A robot's track carriage carries a small deck with the welding power source. The deck hangs out past the carriage's end, and one piece fixes its frame to the carriage. 60 a year.

Datum: the middle of the fixing pattern; "outward" is toward the overhang.

- M10 threads in the carriage: ±120 along the track, ±150 across. Screws go in from above.
- The carriage has an opening of 190 × 230 in the middle of the pattern, which must stay open.
- Two tubes, 60 wide and 310 long, run along the track and are welded on top, centred ±250 across.
- Weight of deck and units: 1.3 kN, centred 390 outward. Allow 600 N m of tipping about the outer edge when the carriage brakes.
- Room: 160 outward, 290 inward, ±283 across.

The deck wants to tip outward, so the piece should reach as far that way as the room allows. I make it 310 long, the same as the tubes, with its edge at 155. The inner screws then act at 275 from that edge: 600 / 0.275 = 2.2 kN for the pair, or 1.1 kN each, which is little for M10.

Across the track, the tubes' inner edges are 70 from the screws. So each screw bends the plate with 77 N m. If 60 mm of a 10 mm plate shares that, the stress is 77 MPa, well within S355.

The plate is 560 wide, and its edges are flush with the tubes' outer sides. The middle opening repeats the carriage's, with R30 corners, and saves 3.4 kg.

It is one flat piece, laser cut with its 11 mm holes, ready for welding and paint.

The part in CadQuery (millimetres):

```python
"""Deck foot. The middle of the fixing pattern is at x = -180, y = 0; outward is -x, and the underside lies on z = 0."""

import cadquery as cq

CLEAR = {3: 3.4, 4: 4.5, 5: 5.5, 6: 6.6, 8: 9, 10: 11, 12: 13.5, 16: 17.5}
DECK_FOOT = (310, 560, 10)
DECK_FOOT_X = -180


def rounded_rectangle(w, h, r):
    return cq.Sketch().rect(w, h).vertices().fillet(r)


def slab(face, height):
    return cq.Workplane("XY", origin=(DECK_FOOT_X, 0, 0)).placeSketch(face).extrude(height)


def make_deck_foot():
    return (
        slab(rounded_rectangle(*DECK_FOOT[:2], 4), DECK_FOOT[2])
        .cut(slab(rounded_rectangle(190, 230, 30), DECK_FOOT[2]))
        .pushPoints([(x, y) for x in (-120, 120) for y in (-150, 150)])
        .circle(CLEAR[10] / 2)
        .cutBlind(DECK_FOOT[2])
    )


result = make_deck_foot()
```
